The head that holds the glass on a lifting machine tilts through 153° on one cross pin. Measured from the middle, the boom's two side plates stand from 40 to 48 mm out on each side and are bored 25 mm; the head's two plain bushes, also 25 mm in bore, lie from 17 to 38.5 mm out, with a 1 mm shim ring beyond each. With 280 kg tilted fully back, the head pulls on the pin with about 60 kN, shared by both sides. The pin must stay put endways and come out with hand tools. It works slowly, indoors, in some dust. One per machine, 150 a year.

Each side carries 30 kN. From the middle of a bush to the middle of a side plate is about 16 mm, so the pin bends with 490 N m. The section there is weakened by the threaded end and has a modulus of 1,443 mm³, which gives 340 MPa. That is the yield of ordinary structural steel, so I use quenched and tempered 42CrMo4, with about twice that strength.

The pin is turned to 24.95 mm, for 0.05 mm of running play, with 1 mm chamfers to enter the bushes. It is 95.6 mm long, 0.4 mm less than the 96 mm over the side plates. An M12 thread 24 mm deep in each end takes a screw with a wide washer. Because the pin is short, the washers pull against the plates and hold it endways. With one screw out, it can be pushed through.

CAD program (build123d, mm):

```python
"""Tilt pin."""

from math import acos, sin, tan
from build123d import *

PITCH = {3: 0.5, 4: 0.7, 5: 0.8, 6: 1, 8: 1.25, 10: 1.5, 12: 1.75, 16: 2, 20: 2.5}
RUN = 0.05
LEAD = 0.5
INNER = 80
SIDE_T = 8
TILT_PIN_D = 25
Z = Vector(0, 0, 1)
SIDES = (-1, 1)


def outline(*corners):
    """A face from corners (x, y) or (x, y, radius)."""
    edges, ends = [], []
    for before, corner, after in zip(corners[-1:] + corners[:-1], corners, corners[1:] + corners[:1]):
        p = Vector(corner[:2])
        if len(corner) < 3:
            ends.append((p, None, p))
            continue
        a, b = (Vector(before[:2]) - p).normalized(), (Vector(after[:2]) - p).normalized()
        half = acos(a.dot(b)) / 2
        leg = corner[2] / tan(half)
        ends.append((p + a * leg, p + (a + b).normalized() * corner[2] * (1 / sin(half) - 1), p + b * leg))
    for (start, middle, end), following in zip(ends, ends[1:] + ends[:1]):
        if middle is not None:
            edges.append(Edge.make_three_point_arc(start, middle, end))
        if (following[0] - end).length > 1e-4:
            edges.append(Edge.make_line(end, following[0]))
    face = Face(Wire(edges))
    return face if face.normal_at().Z > 0 else -face


def round_on(point, way, d, length, mode=Mode.ADD):
    add(Solid.make_cylinder(d / 2, length, Plane(Vector(point), z_dir=Vector(way))), mode=mode)


def drill(point, way, d, depth):
    round_on(point, way, d, depth, Mode.SUBTRACT)


def blind_thread(point, way, d, depth):
    """A tapped hole, with the tapping drill three pitches deeper and its point."""
    core, deep = d - PITCH[d], depth + 3 * PITCH[d]
    drill(point, way, d, depth)
    drill(point, way, core, deep)
    add(Solid.make_cone(core / 2, 0, 0.3 * core, Plane(Vector(point) + Vector(way) * deep, z_dir=Vector(way))), mode=Mode.SUBTRACT)


def spin(*corners, mode=Mode.ADD):
    """Revolves corners (r, z) or (r, z, radius) about z."""
    revolve(Plane.XZ * outline(*corners), Axis.Z, mode=mode)


def turned(steps, bores=(), start=0, lead=LEAD):
    """Revolves steps (diameter, length) that follow each other up z, less such bores; every outer corner has a lead-in."""
    def flank(rows, out):
        z, line = start, []
        for k, (d, length) in enumerate(rows):
            low = k == 0 or out * (d - rows[k - 1][0]) > 2 * lead
            high = k == len(rows) - 1 or out * (d - rows[k + 1][0]) > 2 * lead
            line += [(d / 2 - out * lead, z), (d / 2, z + lead)] if low else [(d / 2, z)]
            z += length
            line += [(d / 2, z - lead), (d / 2 - out * lead, z)] if high else [(d / 2, z)]
        return line
    inside = flank(bores, -1) if bores else [(0, start), (0, start + sum(s[1] for s in steps))]
    spin(*flank(steps, 1), *inside[::-1])


d = TILT_PIN_D
length = INNER + 2 * SIDE_T
thread = 12
depth = 24

with BuildPart() as part:
    turned([(d - RUN, length - 0.4)], start=0.2 - length / 2, lead=1)
    for s in SIDES:
        blind_thread((0, 0, s * (length / 2 - 0.2)), -s * Z, thread, depth)

result = part.part
```
